A vibrating mesh disc makes the spray on our window robot. Your part closes the cup that holds the disc, and lets the mist out.

Heights count from the cup's floor. The cup is 20 mm outside and 16.4 mm inside, with its rim at 5 mm. In it lie an O-ring 12 x 1.5, the disc (16 mm across, 0.6 mm thick) and a second O-ring. Each ring should end up squeezed to 1.2 mm. The mesh is the middle 5 mm of the disc, and its mist must not touch the part.

Two posts, 5 mm in diameter with 1.75 mm holes, stand level with the rim, 14 mm either side of the centre. A soft boot stretches over a round edge of 20 mm between them, and needs a face to sit on. Each robot has two, so 100,000 a year, always damp.

The squeeze on the rings is set by one dimension, so the part is a stepped plug that bottoms on the cup's rim. Two rings at 1.2 mm and a 0.6 mm disc end at 3 mm, and the rim is at 5 mm: the plug therefore reaches in by 2 mm. That squeezes the 1.5 mm cord by 20 %, whoever tightens the screws.

The plug is 16.15 mm across, about 0.12 mm clear a side, so it centres without jamming. Its bore opens from 11.2 mm at the ring to 14 mm outside. The ring still has a full face to press on, and the mist from the 5 mm mesh has room to spread.

The flange is 1.5 mm thick and 20 mm round for the boot. Two ears carry 2.6 mm holes for thread-forming screws into the posts. ABS, injection moulded, stands the damp, and the gate sits on an ear, clear of the boot.

The model, in build123d:

```python
"""Nozzle cap. Squeezes the disc between two rings; the mist leaves by its cone.
Z = 0 is the flange's underside, on the cup's rim, 5 mm above the cup's floor; Z points out of the cup."""

from build123d import *

SIDE = 240
DRAFT = 0.6
MIDDLE = [(0, 0)]
CUP_RIM = 5
CUP_D = 20
CAP_SCREW = 14
CAP_THICK = 1.5
NOZZLE_SCREWS = [(-CAP_SCREW, 0), (CAP_SCREW, 0)]
DISC = 16
DISC_THICK = 0.6
SEAL_GAP = 1.2
SMALL_BOSS = 5
SMALL_CLEAR = 2.6
ADD = Mode.ADD
CUT = Mode.SUBTRACT


def discs(diameter, spots=MIDDLE):
    with BuildSketch() as sketch:
        with Locations(*spots):
            Circle(diameter / 2)
    return sketch.sketch


def flared(solid, radius):
    """A solid that stands on z = 0, with a fillet round its foot."""
    floor = Solid.make_cylinder(SIDE, 1, -Plane.XY)
    standing = solid + floor
    foot = level(standing, 0).sort_by(SortBy.LENGTH)[:-1]
    return standing.fillet(radius, foot) - floor


def pull(sketches, start, end, draft=DRAFT, mode=ADD, plane=Plane.XY, root=0, tip=0):
    """Extrudes sketches from one level of the plane to another; they narrow by the draft on their way.
    root is the radius into the face that they stand on, and tip the radius round their far end."""
    solids = []
    for sketch in sketches if isinstance(sketches, list) else [sketches]:
        for face in sketch.faces():
            face = face if end > start else face.mirror(Plane.XZ)
            face = face if face.normal_at().Z > 0 else -face
            solid = Solid.extrude(face, (0, 0, abs(end - start)))
            if draft:
                solid = solid.draft(solid.faces().sort_by(Axis.Z)[1:-1], Plane.XY, draft)
            if tip:
                solid = solid.fillet(tip, level(solid, abs(end - start)))
            if root:
                solid = flared(solid, root)
            solids.append(plane.location * Pos(0, 0, start) * Rot(0 if end > start else 180, 0, 0) * solid)
    add(solids, mode=mode)


def bore(diameter, spots, start, end, plane=Plane.XY):
    pull(discs(diameter, spots), start, end, 0, CUT, plane)


def level(part, z):
    return part.edges().filter_by(lambda edge: all(abs(edge.position_at(t).Z - z) < 0.01 for t in (0, 0.5, 1)))


nose = 2 * SEAL_GAP + DISC_THICK - CUP_RIM
with BuildSketch() as plan:
    Circle(CUP_D / 2)
    SlotCenterToCenter(2 * CAP_SCREW, SMALL_BOSS)
with BuildPart() as cap:
    pull(plan.sketch, 0, CAP_THICK)
    pull(discs(DISC + 0.15), 0, nose, 1)
    pull(discs(14), CAP_THICK, nose, 22, CUT)
    bore(SMALL_CLEAR, NOZZLE_SCREWS, 0, CAP_THICK)

result = cap.part
```
